Each jaw of a robot's air gripper carries a radial arm, along which a finger is set for the part's diameter. Origin: gripper axis and mounting face; x runs outward, z up.

- Jaw: neck 9.8 mm wide, top at z = 59 from x = 25 to 62; M4 threads, 10 mm deep, at x = 34 and 50.
- Gripper cover: top at z = 56. The jaw slides 6 mm over it.
- Finger: 17 mm wide, 40 mm long, its foot at z = 79. Its middle is set between x = 32 and 87, and it must not slide off inward.
- Two straps, 38 mm long, press the finger and this arm from both sides. Their lips, 1.7 mm deep, hook under it from z = 69.5 to 73. At the middle of each strap a pointer, 6 mm wide, reaches down to z = 65.5.
- Load: up to 815 N outward at z = 142.
- Operators must find a diameter again in 10 mm steps.
- 1200 a year, in coolant and chips.

The arm rides on a moving jaw, so it should be light, yet straps clamp it hard and often. 7075 milled from bar answers both.

It is a 17 mm wide rail, flush with the finger. A groove 2 mm deep down each side takes the strap lips and leaves a 6 mm head for them to grip. Underneath, a 10 mm slot straddles the jaw's neck with 0.1 mm a side, so the arm can't twist on its screws. The foot clears the gripper cover by 1 mm.

At full load the arm tips about the jaw's outer edge with 815 × 83 mm = 68 N m. The inner M4 then takes about 2 kN. Both screw heads are sunk, so the finger slides over them.

A lip at the inner end stops the finger. Twelve engraved ticks, 5 mm apart, read 10 mm of diameter each.

CAD program (CadQuery, mm):

```python
"""Finger arm."""

import cadquery as cq

CLEAR = {3: 3.4, 4: 4.5, 5: 5.5, 6: 6.6, 8: 9, 10: 11, 16: 18}
SINK = {3: 6.5, 4: 8, 5: 10, 6: 11, 8: 15, 10: 18}  # counterbores

JAW_NECK = 10
JAW_TOP = 59
ARM_SCREWS = [(34, 0), (50, 0)]
FINGER_WIDTH = 17
RAIL_FOOT, RAIL_GROOVE, RAIL_TOP, RAIL_ENDS, RAIL_NECK = 57, (68, 73), 79, (11, 97), 13
RAIL_SIDE = [(RAIL_ENDS[0], RAIL_FOOT), (RAIL_ENDS[1] - 19, RAIL_FOOT), (RAIL_ENDS[1], RAIL_FOOT + 10), (RAIL_ENDS[1], RAIL_TOP), (RAIL_ENDS[0], RAIL_TOP)]
TICK, TICK_DEPTH, TICK_SPAN, TICKS = 1, 0.3, (63, 66), range(32, 88, 5)  # read at the strap's pointer: 10 mm of diameter a step


def make_finger_arm():
    half = FINGER_WIDTH / 2
    arm = cq.Workplane("XZ").polyline(RAIL_SIDE).close().extrude(half, both=True)
    stop = (
        cq.Workplane("XY", origin=(RAIL_ENDS[0] - 3, 0, RAIL_FOOT))
        .box(3, FINGER_WIDTH, RAIL_TOP + 2 - RAIL_FOOT, centered=(False, True, False))
    )
    neck = (
        cq.Workplane("XY", origin=(0, 0, RAIL_FOOT - 1))
        .box(100, JAW_NECK, JAW_TOP - RAIL_FOOT + 1, centered=(False, True, False))
    )
    arm = arm.union(stop).cut(neck)

    groove_depth = half + 1 - RAIL_NECK / 2
    groove_y = (half + 1 + RAIL_NECK / 2) / 2
    grooves = (
        cq.Workplane("YZ")
        .pushPoints([(side * groove_y, sum(RAIL_GROOVE) / 2) for side in (-1, 1)])
        .rect(groove_depth, RAIL_GROOVE[1] - RAIL_GROOVE[0])
        .extrude(100)
    )
    ticks = (
        cq.Workplane("XZ", origin=(0, half, 0))
        .pushPoints([(x, sum(TICK_SPAN) / 2) for x in TICKS])
        .slot2D(TICK_SPAN[1] - TICK_SPAN[0] + TICK, TICK, 90)
        .extrude(TICK_DEPTH)
    )
    return (
        arm.cut(grooves)
        .cut(ticks)
        .copyWorkplane(cq.Workplane("XY", origin=(0, 0, RAIL_TOP)))
        .pushPoints(ARM_SCREWS)
        .cboreHole(CLEAR[4], SINK[4], RAIL_TOP - JAW_TOP - 8)
    )


result = make_finger_arm()
```
